Twelve of these sit in each motor, one on every tooth of a closed stator ring, so 240,000 a year. Four in series make a phase that carries 7.1 A all the time and 21 A for 2 s. At 3000 r/min each turn gives about 0.15 V, and the coil should give 2.5 V.

Set the datum on the motor's axis, with one direction along the tooth and the other across it. The tooth is 4.5 wide and 20 long, lined with 0.15 film, and capped at both ends by saddles 0.9 high. Along the tooth there is room from 18.75 to 24.77. Only the coil's start may go further out, at the rear, through a slit in the cap's outer wall: it runs from -3.3 to 1.9 across the tooth and is open from 0.9 beyond the iron. Neighbouring teeth stand 30° apart, and a film has to fit between finished coils. Slot mouths are 2.4 wide. At the rear, a board lies from 3.6 to 4.8 beyond the iron, and both ends of the coil are soldered into it. The insulation system is good for 155 °C.

2.5 V at 0.15 V a turn asks for 17 turns. I use 0.8 mm enamelled copper, at most 0.855 mm over the enamel. At a pitch of 0.86 mm, seven rows fill the 6.02 mm along the tooth exactly, and the 17 turns fit in three layers. The top layer leaves out the rows next to the bore, because the slot narrows there; finished coils stay 1.2 mm apart, enough for the film.

The ring is closed, so a needle lays the wire in place through the slot mouths. It steps one row at the rear end, where the wire lies outside the slot, so the runs in the slot stay straight and parallel.

A mean turn is about 60 mm, so the coil holds 1.02 m of wire: 0.035 ohm cold and 0.046 at 100 °C. It loses 7.1² x 0.046 = 2.3 W. Both ends rise straight through the board and stand 0.3 mm beyond it for soldering.

The model, in CadQuery:

```python
"""Coil."""

import math
import cadquery as cq

SHEET, SHEETS = 0.5, 40
STACK = SHEET * SHEETS
LINER_T = 0.15
WIRE_D, WIRE_PITCH, WIRE_BEND = 0.8, 0.86, 1.2  # IEC 60317 grade 1: 0.855 over the enamel at most
COIL_ROWS, COIL_TOP_ROWS = 7, 5  # 17 turns in three layers; the needle's lane is 1.9 or more, and finished coils stay 1.2 apart
TOOTH_W = 4.5
TIP_BACK = 18.6
FORMER_H = 3.6
FORMER_CROWN = 0.9
COIL_FOOT, COIL_SIDE, COIL_CROWN = TIP_BACK + LINER_T + WIRE_PITCH / 2, TOOTH_W / 2 + LINER_T + WIRE_PITCH / 2, FORMER_CROWN + WIRE_PITCH / 2
COIL_START, COIL_TIP = (COIL_FOOT + COIL_ROWS * WIRE_PITCH, 1.2), 0.3
COIL_FINISH = (COIL_FOOT + (COIL_ROWS - COIL_TOP_ROWS) * WIRE_PITCH, COIL_SIDE + 2 * WIRE_PITCH)
BOARD_T = 1.2


def polar(radius, angle):
    return radius * math.cos(math.radians(angle)), radius * math.sin(math.radians(angle))


def coil_corners():
    """The wire's way round a tooth as (y, z, bend radius, step along the tooth), z from the middle of the stack. It steps a row at the rear end and a layer at the front."""
    layers = [0] * COIL_ROWS + [1] * (COIL_ROWS - 1) + [2] * (COIL_TOP_ROWS - 1)
    tip, crown = STACK / 2 + FORMER_H + BOARD_T + COIL_TIP, STACK / 2 + COIL_CROWN
    step = (COIL_FOOT + (COIL_ROWS - 1) * WIRE_PITCH - COIL_START[0]) / 2
    way = [(COIL_START[1], tip, 0, 0), (COIL_START[1], crown, WIRE_BEND, step)]
    for layer, onward in zip(layers, [*layers[1:], layers[-1]]):
        down, up = layer * WIRE_PITCH, onward * WIRE_PITCH
        way += [(-COIL_SIDE - down, crown + down, WIRE_BEND + down, step), (-COIL_SIDE - down, -crown - up, WIRE_BEND + down, 0), (COIL_SIDE + up, -crown - up, WIRE_BEND + up, 0)]
        step = WIRE_PITCH / 2 * (1 if onward == 1 else -1)
        way.append((COIL_SIDE + up, crown + up, WIRE_BEND + up, step))
    return [*way[:-1], (COIL_FINISH[1], tip, 0, 0)]


way = coil_corners()
start = at = cq.Vector(COIL_START[0], *way[0][:2])
wire = []
for before, (y, z, radius, step), after in zip(way, way[1:], way[2:]):
    come = cq.Vector(0, y - before[0], z - before[1]).normalized()
    go = cq.Vector(0, after[0] - y, after[1] - z).normalized()
    bend, end = cq.Vector(at.x, y, z) - come * radius, cq.Vector(at.x + step, y, z) + go * radius
    wire.append(cq.Edge.makeLine(at, bend))
    if step:
        # The wire moves aside within the corner, as a quarter of a helix
        helix = [(polar(radius, a), a / 90) for a in (0, 20, 45, 70, 90)]
        points = [bend + come * s + go * (radius - c) + cq.Vector(step * part, 0, 0) for (c, s), part in helix]
        wire.append(cq.Edge.makeSpline(points, tangents=[come, go]))
    else:
        wire.append(cq.Edge.makeTangentArc(bend, come, end))
    at = end
wire.append(cq.Edge.makeLine(at, cq.Vector(at.x, *way[-1][:2])))

coil = (
    cq.Workplane("XY", origin=start.toTuple())
    .circle(WIRE_D / 2)
    .sweep(cq.Wire.assembleEdges(wire), transition="transformed")
)

result = coil
```
